Body of a 1U hot-swap power converter; it carries every other part. Datum (mm): x from the middle, y back from the panel's face, z up from the underside.
- Bay: 105.6 wide, 41.8 high, ends at y=282. Its 3 mm post, z=3.3, reaches in from the right to x=49 and passes along the module.
- Panel: back at y=1.2; flange z=0–1.2, x=±43.5, to y=40, with the fans on it to y=30.2; M3 from below at (±21,35).
- Lever, x=48.65–50.65, y up to 21: M3 pivot y=10, z=11, 150 N fore-and-aft; its nut is in the panel's bracket, outer face x=47.5. Its inward 3 mm peg stops at y=4.8, z=6.6.
- Cover: drops between the walls; ahead of y=26.5 its roof, z=40.4–41.2, runs out over the lever to x=52.5.
- Flush M3, z=36: right y=37, 159; left y=37, 159, 270. Left y=10, z=36.4. Right y=104.5, 178.5, z=27; y=124.5, 158.5, z=24.3.
- Rear grille, inner face y=280.2: M3 at x=±42, z=12.5.
- Board: 5.4 mm standoffs at (-45.5,271) (-12,269) (-11,236) (-15,156) (-45.5,47) (41.5,47) (-45.5,156) (41.5,271). Its 73 mm card leaves at z=6; keep 2 clear.
- 20,000 yearly.

One U channel carries everything, so the case screws' positions all come from one piece. It is 1.0 mm galvanised DX51D from a progressive die, bent over 1 mm radii.

The post sets the lower right edge: a rebate 4 wide and 5.2 high clears the post's top, at 4.8, by 0.4. At the front the right wall jogs in by 4 to make room for the lever. The floor's lip rises there to z = 15 to take the pivot screw. Ahead of y = 6.4 the lip drops to z = 5.1, and the lever's peg lands in that corner.

The floor is cut away over the panel's flange. Two 12 mm tabs step up 1.2 onto it. Their extruded collars give 2 mm of M3 thread, twice the bare sheet.

The rear flange stays at z = 3.5 under the card, 2.5 below it, and rises at each end into a lug with a collar for the grille's screw. Side screws sit in shallow countersinks, so nothing rubs in the bay.

The model, in FreeCAD:

```python
"""Base."""

import math
import FreeCAD as App
import Part
from FreeCAD import Vector

CASE_W, CASE_H, CASE_D = 105, 41.2, 281
BASE_T, COVER_T = 1, 0.8  # each is bent over a radius of its own thickness
STEP_W, STEP_H = 4, 5.2  # rebate along the lower right edge: the bay's latch post runs in it
RECESS_Y, RECESS_ANGLE = 26.7, 35  # the right wall jogs in by STEP_W to make room for the lever
SEAM, RELIEF = 0.2, 1.2
LIP_TOP, LIP_KNEE = 15, 11.5  # the floor's lip rises to carry the pivot
TRAY_W, TRAY_D = 87, 40  # the panel's bottom flange, which carries the fans
TAB_X, TAB_W, TAB_Y, TAB_ANGLE = 21, 12, 35, 35  # floor tabs that step up onto that flange
COVER_SCREW_Z = 36
RIGHT_SCREWS_Y = (37, 159)
LEFT_SCREWS_Y = (*RIGHT_SCREWS_Y, 270)
LUG_X, LUG_SCREW_Z, LUG_TOP, LUG_ROOT = 42, 12.5, 16.5, 277.5  # the floor's rear flange rises in two lugs for the grille's screws
WINDOW_W, WINDOW_GAP = 77, 2.5  # flange and grille close round the board's card at the mains' clearance
M3 = 3
M3_WIDE = 3.4
COLLAR_H = 1
CSK_D = 5.5
CSK_HOLE = 4.4
PANEL_T = 1.2
FAN_T = 28
STUD_FLANGE = 1
CORNER_BRACKET_Z = (33.2, 39.6)
FAN_PLAY = 1
PIVOT_Y = 10
PIVOT_Z = 11
PEG_D = 3
PEG_ARM = 6.8
PEG_ANGLE = 50
PEG_SEAT = 1.7
BOARD_Z = 6
EARTH_SCREWS, FILTER_SCREW = [(-45.5, 271), (-12, 269), (-11, 236)], (-15, 156)  # they bond the case to earth, and the Y capacitors to the case
BONDS = [*EARTH_SCREWS, FILTER_SCREW]
STANDOFFS = [*BONDS, (-45.5, 47), (41.5, 47), (-45.5, 156), (41.5, 271)]
STANDOFF_D = 5.4
WALL_SINK_Y = 141.5
WALL_SCREWS = [(-37, 27), (-17, 24.3), (17, 24.3), (37, 27)]  # along the wall sink from its middle, and height
HALF = CASE_W / 2
LIP_X = HALF - STEP_W
PEG_OPEN = Vector(-math.sin(math.radians(PEG_ANGLE)), -math.cos(math.radians(PEG_ANGLE)))  # from the pivot, in y and z
NOTCH = (Vector(PIVOT_Y, PIVOT_Z) + PEG_OPEN * PEG_ARM
         - Vector(-PEG_OPEN.y, PEG_OPEN.x) * (PEG_SEAT - PEG_D / 2) + Vector(PEG_SEAT, -PEG_SEAT))  # its corner
TONGUE_Z, TONGUE_TOP, TONGUE_TIP = STEP_H + 2 * BASE_T, CASE_H - 1.5, PANEL_T + 2
WALL_START, RELIEF_Z = RECESS_Y + 1, STEP_H - 1.5 * BASE_T
FAN_Y = PANEL_T + STUD_FLANGE
TAB_TIP, TAB_ROOT, FLOOR_START = FAN_Y + FAN_T + FAN_PLAY, TRAY_D + 5, TRAY_D + SEAM
BASE_SECTION = [(-HALF + BASE_T / 2, CASE_H), (-HALF + BASE_T / 2, BASE_T / 2), (LIP_X - BASE_T / 2, BASE_T / 2),
                (LIP_X - BASE_T / 2, STEP_H + BASE_T / 2), (HALF - BASE_T / 2, STEP_H + BASE_T / 2), (HALF - BASE_T / 2, CASE_H)]
TONGUE_SECTION = [(HALF - BASE_T / 2, WALL_START), (HALF - BASE_T / 2, RECESS_Y),
                  (LIP_X - BASE_T / 2, RECESS_Y - STEP_W / math.tan(math.radians(RECESS_ANGLE))), (LIP_X - BASE_T / 2, TONGUE_TIP)]
TAB_SECTION = [(TAB_ROOT, BASE_T / 2), (TAB_ROOT - 1.5, BASE_T / 2),
               (TAB_ROOT - 1.5 - PANEL_T / math.tan(math.radians(TAB_ANGLE)), PANEL_T + BASE_T / 2), (TAB_TIP, PANEL_T + BASE_T / 2)]
LUG_Y = CASE_D - COVER_T - BASE_T / 2
LUG_SECTION = [(LUG_ROOT, BASE_T / 2), (LUG_Y, BASE_T / 2), (LUG_Y, LUG_TOP)]
FLANGE_LEFT, FLANGE_RIGHT, FLANGE_TOP = -HALF + 3 * BASE_T, LIP_X - 3 * BASE_T, BOARD_Z - WINDOW_GAP
CORNER_SCREW_Z = sum(CORNER_BRACKET_Z) / 2

X, Y, Z = Vector(1, 0, 0), Vector(0, 1, 0), Vector(0, 0, 1)
XY = App.Rotation()
XZ = App.Rotation(X, 90)
YZ = App.Rotation(Vector(1, 1, 1), 120)


def lip_edge(gap=0):
    """The top of the floor's lip beside the lever, from the front, as (y, z); with a gap, the edge of the wall's tongue over it."""
    low = TONGUE_Z - SEAM
    front = [(PANEL_T, LIP_TOP + gap)] if gap else [(PANEL_T, NOTCH.y), (NOTCH.x, NOTCH.y, PEG_SEAT), (NOTCH.x, LIP_TOP)]
    return [*front, (LIP_KNEE + gap, LIP_TOP + gap), (LIP_KNEE + LIP_TOP - low + gap, low + gap), (WALL_START - RELIEF, low + gap)]


def rounded(corners):
    """A face from (u, v) or (u, v, radius) corners."""
    points = [Vector(c[0], c[1], 0) for c in corners]
    bends = []  # start, middle and end of each corner's arc, or the corner alone
    for i, (p, c) in enumerate(zip(points, corners)):
        if len(c) == 2:
            bends.append([p])
            continue
        r = c[2]
        back = (points[i - 1] - p).normalize()
        ahead = (points[(i + 1) % len(points)] - p).normalize()
        half = back.getAngle(ahead) / 2
        middle = p + (back + ahead).normalize() * (r / math.sin(half) - r)
        bends.append([p + back * (r / math.tan(half)), middle, p + ahead * (r / math.tan(half))])
    edges = []
    for i, bend in enumerate(bends):
        edges.append(Part.LineSegment(bends[i - 1][-1], bend[0]).toShape())
        if len(bend) == 3:
            edges.append(Part.Arc(*bend).toShape())
    return Part.Face(Part.Wire(edges))


def bent(section, thickness):
    """The section of a sheet that is bent along its mid-thickness line."""
    points = [Vector(u, v, 0) for u, v in section]
    runs = [(b - a).normalize() for a, b in zip(points, points[1:])]
    normals = [Vector(-d.y, d.x, 0) for d in runs]
    sides = []
    for offset in (thickness / 2, -thickness / 2):
        start, end = points[0] + normals[0] * offset, points[-1] + normals[-1] * offset
        side = [(start.x, start.y)]
        for p, m, n in zip(points[1:-1], normals, normals[1:]):
            corner = p + (m + n) * (offset / (1 + m.dot(n)))
            radius = 1.5 * thickness - math.copysign(1, m.cross(n).z) * offset
            side.append((corner.x, corner.y, radius))
        sides.append([*side, (end.x, end.y)])
    return rounded([*sides[0], *reversed(sides[1])])


def extruded(face, origin, plane, along):
    """The face, laid in a plane through the origin and extruded along a vector."""
    face.Placement = App.Placement(origin, plane)
    return face.extrude(along)


def block(low, high):
    """A box between two opposite corners."""
    return Part.makeBox(*(b - a for a, b in zip(low, high)), Vector(*low))


def tapped_collar(body, place, normal, thickness):
    """The body with an extruded M3 collar at the place, whose normal points out of the sheet's inner face."""
    collar = Part.makeCylinder((M3 + thickness) / 2, COLLAR_H, place, normal)
    bore = Part.makeCylinder(M3 / 2, thickness + COLLAR_H, place - normal * thickness, normal)
    return body.fuse(collar).cut(bore)


def countersunk(place, inward):
    """The cutter for a countersunk hole through a wall, from its outer face."""
    sink = Part.makeCone(CSK_D / 2, CSK_HOLE / 2, (CSK_D - CSK_HOLE) / 2, place, inward)
    return Part.makeCylinder(CSK_HOLE / 2, BASE_T, place, inward).fuse(sink)


RIGHT_SCREW_PLACES = [*((WALL_SINK_Y + y, z) for y, z in WALL_SCREWS), *((y, COVER_SCREW_Z) for y in RIGHT_SCREWS_Y)]  # y and z
LEFT_SCREW_PLACES = [*((y, COVER_SCREW_Z) for y in LEFT_SCREWS_Y), (PIVOT_Y, CORNER_SCREW_Z)]  # y and z

base = extruded(bent(BASE_SECTION, BASE_T), Vector(0, PANEL_T, 0), XZ, Y * (CASE_D - PANEL_T))

# lever recess: the lip rises straight, and a tongue of the wall jogs in above it
base = base.cut(block((LIP_X - BASE_T, 0, RELIEF_Z), (HALF, WALL_START, CASE_H)))
tongue = extruded(bent(TONGUE_SECTION, BASE_T), Vector(0, 0, TONGUE_Z), XY, Z * (TONGUE_TOP - TONGUE_Z))
clearance, lip = (
    extruded(
        rounded([*lip_edge(gap), (WALL_START - RELIEF, 2 * BASE_T), (PANEL_T, 2 * BASE_T)]),
        Vector(LIP_X - BASE_T, 0, 0), YZ, X * BASE_T,
    )
    for gap in (SEAM, 0)
)
base = base.fuse(tongue).cut(clearance).fuse(lip)
base = base.cut(Part.makeCylinder(M3_WIDE / 2, BASE_T, Vector(LIP_X - BASE_T, PIVOT_Y, PIVOT_Z), X))

# notch for the panel's flange, and the two tabs that lie on it behind the fans
base = base.cut(block((-TRAY_W / 2 - SEAM, 0, 0), (TRAY_W / 2 + SEAM, FLOOR_START, BASE_T)))
for x in (-TAB_X, TAB_X):
    tab = extruded(bent(TAB_SECTION, BASE_T), Vector(x - TAB_W / 2, 0, 0), YZ, X * TAB_W)
    base = base.cut(block((x - TAB_W / 2 - RELIEF, 0, 0), (x + TAB_W / 2 + RELIEF, TAB_ROOT, BASE_T))).fuse(tab)
    base = tapped_collar(base, Vector(x, TAB_Y, PANEL_T + BASE_T), Z, BASE_T)

# rear flange: low under the card, with a lug at each end
flange = extruded(bent(LUG_SECTION, BASE_T), Vector(FLANGE_LEFT, 0, 0), YZ, X * (FLANGE_RIGHT - FLANGE_LEFT))
base = (
    base.cut(block((FLANGE_LEFT - BASE_T, LUG_ROOT, 0), (FLANGE_RIGHT + BASE_T, CASE_D, BASE_T)))
    .fuse(flange)
    .cut(block((-WINDOW_W / 2, LUG_ROOT, FLANGE_TOP), (WINDOW_W / 2, CASE_D, LUG_TOP)))
)
for x in (-LUG_X, LUG_X):
    base = tapped_collar(base, Vector(x, LUG_Y - BASE_T / 2, LUG_SCREW_Z), Vector(0, -1, 0), BASE_T)

for y, z in RIGHT_SCREW_PLACES:
    base = base.cut(countersunk(Vector(HALF, y, z), Vector(-1, 0, 0)))
for y, z in LEFT_SCREW_PLACES:
    base = base.cut(countersunk(Vector(-HALF, y, z), X))
for x, y in STANDOFFS:
    base = base.cut(Part.makeCylinder(STANDOFF_D / 2, BASE_T, Vector(x, y, 0)))

result = base.removeSplitter()
Part.show(result)
```
